When this toy car stands up as a robot, its left front wheel and door become the left arm. The carrier is the arm's skeleton, and its inner side should look like a fist.

Datum: centre of the wheel's outer face; x outward, y rearward, z up.

- Wheel: 55 mm across, 20 wide, fixed on a 3 mm axle that turns in the carrier. The axle's head is on the inner side at x = -26.
- Two links end in eyes on upright 2.5 mm pins at (x, y) = (-30, 49) and (-20, 36). Together they fill z = 14 to 29.
- Door: bosses at x = -8.3, with 2.6 screws from inside at (y, z) = (64, 9) and (100, 14). A tongue at the front of its fender, y = -34.7 to -32, z = -6.2 to -2, must be kept from pulling outward past x = -2.4.
- The links push with about 3.5 N before a clutch jumps.
- 200,000 a year.

The wheel needs a housing and the robot needs a hand, so one does both: a cup around the wheel whose closed back is shaped as the fist. It is moulded in ABS and opens outward.

The cup's inside radius is about 29.3, which clears the tyre by about 1.8 mm. The axle runs in a 3.2 bore 8 mm long, through a boss inside the fist.

Behind the cup, two shelves, 2.6 thick at their root, hold the arm pins at both ends, so the pins aren't loaded as cantilevers. The gap between them is 15.2 at the root, for 15 mm of links. With the draft, the shelves are 2.4 and 2.2 thick at the two pins, and the gap there is 15.4 and 15.6. A wall 1.8 thick ties the shelves together at the rear.

A panel 1.3 thick runs rearward for the door's two screws, stiffened by a hollow sill along its lower edge. At the front a small lip covers the fender's tongue from outside, so that thin strip can't be pulled away.

The model, in CadQuery:

```python
"""Left wheel carrier."""

import math
import cadquery as cq

WALL, DRAFT = 1.5, 0.7
CLEAR = 2.9
PIN_RUN = 3.2
STUD_PRESS = 2.47
JAMB_SLOPE = 0.37
ARM_AT = (144, -20, 233)
ARM_PIVOTS = ((-30, 49), (-20, 36))
DRIVE_LINK_Z = (247, 254.8)
GUIDE_LINK_Z = (255.3, 262)
PANEL_X, CUP_X, FIST_X = (-9.6, -8.3), -22.5, -26
DOOR_SCREWS = [(64, 9), (100, 14)]
TONGUE_X, TONGUE_Z = -2.4, -6.2  # the fender strip hooks into the carrier


def spot(axis, u, v, w):
    """(u, v) across the axis and w along it: (y, z) across x, (x, y) across z."""
    return cq.Vector(*{"x": (w, u, v), "z": (u, v, w)}[axis])


def lean(depth, angle=DRAFT):
    return abs(depth) * math.tan(math.radians(angle))


def box(u0, u1, v0, v1, r=0):
    return [(u0, v0, r), (u1, v0, r), (u1, v1, r), (u0, v1, r)]


def corners(points, grow, growths):
    """Where each corner (u, v) or (u, v, radius) of the grown outline begins and ends, its centre and its turn."""
    if sum(a[0] * b[1] - a[1] * b[0] for a, b in zip(points, points[1:] + points[:1])) < 0:
        points = points[::-1]
    out = []
    for before, here, after in zip(points[-1:] + points, points, points[1:] + points[:1]):
        a, b = (complex(q[0] - p[0], q[1] - p[1]) / math.dist(p[:2], q[:2]) for p, q in ((before, here), (here, after)))
        turn = math.atan2((b / a).imag, (b / a).real)
        tip = complex(*here[:2]) - 1j * grow * (a + b) / (1 + math.cos(turn))
        sense = math.copysign(1, turn)
        r = here[2] + grow * sense if len(here) > 2 and here[2] and min(here[2] + g * sense for g in growths) > 0.15 else 0
        run = r * math.tan(abs(turn) / 2)
        out.append((tip - a * run, tip + b * run, tip - a * run + 1j * a * math.copysign(r, turn), turn if r else 0))
    return out


def polygon_face(points):
    return cq.Face.makeFromWires(cq.Wire.makePolygon(points, close=True))


def stack(points, axis, levels):
    """An outline drawn along the axis through levels (place, growth): drafts, bevels and ridges."""
    rings = [(w, corners(points, grow, [g for _, g in levels])) for w, grow in levels]
    at = lambda c, w: spot(axis, c.real, c.imag, w)
    normal = spot(axis, 0, 0, 1)
    faces = []
    for (w0, low), (w1, high) in zip(rings, rings[1:]):
        for k, (a, b) in enumerate(zip(low, high)):
            if abs(a[0] - low[k - 1][1]) > 1e-6:
                faces.append(polygon_face([at(low[k - 1][1], w0), at(a[0], w0), at(b[0], w1), at(high[k - 1][1], w1)]))
            if a[3]:
                # the round side of a sector about the corner's centre
                centre = at(a[2], w0)
                profile = polygon_face([centre, at(a[0], w0), at(b[0], w1), at(a[2], w1)])
                sector = cq.Solid.revolve(profile, abs(math.degrees(a[3])), centre, centre + normal * math.copysign(1, a[3]))
                faces += [f for f in sector.Faces() if f.geomType() != "PLANE"]
    for w, ring in (rings[0], rings[-1]):
        edges = []
        for k, (start, end, centre, turn) in enumerate(ring):
            if abs(start - ring[k - 1][1]) > 1e-6:
                edges.append(cq.Edge.makeLine(at(ring[k - 1][1], w), at(start, w)))
            if turn:
                middle = centre + (start - centre) * complex(math.cos(turn / 2), math.sin(turn / 2))
                edges.append(cq.Edge.makeThreePointArc(at(start, w), at(middle, w), at(end, w)))
        faces.append(cq.Face.makeFromWires(cq.Wire.assembleEdges(edges)))
    return cq.Workplane(obj=cq.Solid.makeSolid(cq.Shell.makeShell(faces)))


def prism(points, axis, root, tip, draft=DRAFT, grow=0.0):
    """An extrusion that narrows by its draft from root to tip."""
    return stack(points, axis, [(root, grow), (tip, grow - lean(tip - root, draft))])


def bar(points, axis, a, b, grow=0.0):
    return prism(points, axis, a, b, 0, grow)


def turned(profile, axis="z", at=(0, 0)):
    """A revolve of (radius, place) about the axis through at."""
    face = polygon_face([spot(axis, at[0] + r, at[1], w) for r, w in profile])
    return cq.Workplane(obj=cq.Solid.revolve(face, 360.0, spot(axis, *at, 0), spot(axis, *at, 1)))


def peg(at, axis, root, tip, d, draft=DRAFT):
    """A boss of diameter d at its tip, thicker by its draft at the root."""
    return turned([(0, root), (d / 2 + lean(tip - root, draft), root), (d / 2, tip), (0, tip)], axis, at)


def rod(at, axis, a, b, d):
    return peg(at, axis, a, b, d, 0)


def bore(at, axis, mouth, end, d, draft=0.0):
    """A hole with a lead-in of 0.3 at its mouth."""
    return turned([(0, mouth), (d / 2 + 0.3, mouth), (d / 2, mouth + math.copysign(0.3, end - mouth)), (d / 2 - lean(end - mouth, draft), end), (0, end)], axis, at)


def gather(features):
    return cq.Workplane().newObject([s for feature in features for s in feature.solids().vals()])


def join(part, *features):
    """Adds features to the piece in hand."""
    return part.union(gather(features), clean=False)


def cut(part, *features):
    return part.cut(gather(features), clean=False)


SHELVES = (DRIVE_LINK_Z[0] - ARM_AT[2] - 0.1, GUIDE_LINK_Z[1] - ARM_AT[2] + 0.1)
ARM_PIN_Z = SHELVES[1] + 2.5


def door_rear(z):
    """Where the door's rear edge lies (y) at height z; it slopes rearward as it rises."""
    return 103.3 + JAMB_SLOPE * z


CUP = [(-31, -7.5), (31, -7.5), (31, 31, 31), (-31, 31, 31)]
FIST = [(-24, -6.5, 1), (-15, -6.5), (-13, -5), (6, -5), (9, -6.5), (27, -6.5), (27, 5), (9, 7.5), (6, 6), (-13, 6), (-15, 10), (-24, 10, 1)]
SILL = [(30.5, -14), (door_rear(-10.5), -10.5), (door_rear(4.6), 4.6), (30.5, -0.3)]


def carrier_hollows():
    """What the outer half of the mould forms: the wheel's room and the back of the fist."""
    wheel = stack([(-29.3, -20), (29.3, -20), (29.3, 29.3, 29.3), (-29.3, 29.3, 29.3)], "x", [(1, 0.15), (CUP_X + WALL + 1.3, -0.1), (CUP_X + WALL, -1.4)])
    fist = prism(FIST, "x", CUP_X + WALL + 0.1, FIST_X + WALL, 2, -1.5).cut(prism(box(-3.2, 3.2, -9, 9), "x", FIST_X, -18))
    return [wheel, fist]


def tongue_room():
    """Behind the lip that holds the foot of the door's fender strip."""
    return prism(box(-36, -31.6, TONGUE_Z - 0.4, -2), "x", PANEL_X[0], TONGUE_X + 0.1)


def sill_room():
    return prism(SILL, "x", PANEL_X[0], -2.4, 1, -WALL)


def arm_pin_hole(at):
    return bore(at, "z", ARM_PIN_Z + 0.1, SHELVES[0] - 3, STUD_PRESS)


mid = PANEL_X[0]
shelf = [(mid + 0.5, 14), (mid + 0.5, 55), (-34, 53.4, 3), (-34, 44, 3), (CUP_X + 0.5, 30), (CUP_X + 0.5, 14.2)]

part = stack(CUP, "x", [(-3.2, -0.1), (mid, 0), (CUP_X + 2.2, -0.15), (CUP_X, -2.3)])
part = join(part, prism(FIST, "x", CUP_X + 2.2, FIST_X, 6, 0.2))
part = join(
    part,
    bar([(20, -7), (30.5, -7), *SILL[:2], (door_rear(34) - 2, 34), (8, 34), (8, 20)], "x", *PANEL_X),
    prism(SILL, "x", mid, -0.8),
    prism([*SILL[:2], (door_rear(-8.5), -8.5), (30.7, -12)], "x", -1, 1.4, 3),
)
part = join(part, prism([(-34.4, -14.5), (-30.6, -14.5), (-29.8, -3.2), (-34.4, -3.2)], "x", mid, 0))
for z0, z1 in ((SHELVES[0] - 2.6, SHELVES[0]), (SHELVES[1], SHELVES[1] + 2.6)):
    part = join(part, bar(shelf, "z", 0, 40).intersect(prism(box(0, 70, z0, z1), "x", mid + 0.6, -40, 0.52)))
part = join(part, prism(box(52.7, 54.5, SHELVES[0] - 1, SHELVES[1] + 1), "x", mid + 0.6, -28, 0.52))  # ties the shelves together
part = cut(
    part,
    *carrier_hollows(),
    tongue_room(),
    sill_room(),
    *(bar(box(-25, -16, z - 0.3, z + 0.3), "x", FIST_X - 1, FIST_X + 0.4) for z in (-2.4, 1.7, 5.8)),
)
part = join(
    part,
    peg((0, 0), "x", FIST_X + 1, -18, 6.4),
    turned([(3.3, FIST_X + 0.5), (3.4, FIST_X - 0.7), (4.2, FIST_X - 0.7), (4.5, FIST_X + 0.5)], "x"),
)
part = join(
    part,
    *(peg(p, "x", FIST_X + 0.5, FIST_X - 0.45, 2, 20) for p in ((-17.5, 8), (-21, -4.5), (24, 3.3))),
    prism(box(-5, 3, 5, 9.5, 1), "x", CUP_X + 0.5, FIST_X - 0.6, 4),
)  # studs and thumb
part = join(part, *(prism(box(10, 25.5, z - 0.7, z + 0.7), "x", FIST_X + 0.5, FIST_X - 0.5, 15) for z in (-4, -0.5)))  # ribs of the forearm
part = cut(
    part,
    bore((0, 0), "x", FIST_X, -17, PIN_RUN),
    *(rod(p, "x", mid - 1, -7, CLEAR) for p in DOOR_SCREWS),
    *(arm_pin_hole(p) for p in ARM_PIVOTS),
)

result = part
```
